The camera mast of a street robot needs a foot that ties its lower end to an upright 2 mm bulkhead.

Datum: the foot's centre, on the bulkhead's face.
- Mast: square aluminium tube, 25 mm, wall 2 mm, up to 0.3 mm oversize and then painted. It stands upright with its axis 20.5 mm off the bulkhead, and is lowered in from above.
- Two M5 screws, 12 mm long, clamp the tube's near wall at 25 mm above and below the centre. The bulkhead has 5.5 mm holes behind them, which take their tips.
- Four M5 screws, 12 mm long, come through the bulkhead on a 50 mm square.
- A flange stays the mast 107 mm higher up.
- Keep within 50 mm of the centre in height and to each side.

When somebody shoves the mast's top until the robot tips, the foot takes up to 380 N sideways, or 270 N toward or away from the bulkhead. It's a damp bay, with vibration. We need 40 a year.

The load is modest, but the tube must stand square and its screws must keep their grip under vibration. A solid block of 6061-T6, milled in two clampings, keeps the tube square and gives the screws deep threads, which are cut straight into it. Threads alone don't stop a screw from working loose, so all six screws go in with medium threadlocker.

The block is 66 x 76 x 20 mm. The mast's axis fixes the floor under the tube: 20.5 - 12.5 = 8 mm, which gives the two mast screws 1.6 diameters of thread. Those screws hold the sideways load by friction, and the 12 mm high cheeks beside the tube limit how far it can slip. At the outer holes the full 20 mm is there, and the bulkhead's screws hold in 10 mm of it.

The groove is 25.8 mm wide, which leaves 0.5 mm for paint on the largest tube. Its ends have 2 mm chamfers, so that a long mast finds its way in from above. All six holes lie in two rows, 25 mm apart across and 50 mm up, and are drilled and tapped in one go.

The model, in build123d:

```python
"""Mast foot. Its back lies on the bulkhead at z = 0; z points away from the bulkhead, and y up the mast."""

from build123d import *

ON_BASE = (Align.CENTER, Align.CENTER, Align.MIN)
SKIN = 2  # the bulkhead's thickness
REAR_WALL = 245  # the bulkhead's far face; this and MAST_Y are measured from midway between the robot's wheels
MAST = 25
MAST_Y = 267.5
MAST_PLAY = 0.8
FOOT_W = 66
FOOT_H = 76
FOOT_T = 20
FOOT_SQUARE = 50
FOOT_LEAD = 2
FOOT_BASE = MAST_Y - MAST / 2 - REAR_WALL - SKIN

with BuildPart() as foot:
    Box(FOOT_W, FOOT_H, FOOT_T, align=ON_BASE)
    with Locations((0, 0, FOOT_BASE)):
        Box(MAST + MAST_PLAY, FOOT_H, FOOT_T, align=ON_BASE, mode=Mode.SUBTRACT)
    chamfer(foot.edges().filter_by(Axis.Z).filter_by(lambda e: abs(e.center().X) < MAST), FOOT_LEAD)
    with GridLocations(FOOT_SQUARE / 2, FOOT_SQUARE, 3, 2):
        Hole(5 / 2)  # M5

result = foot.part
```
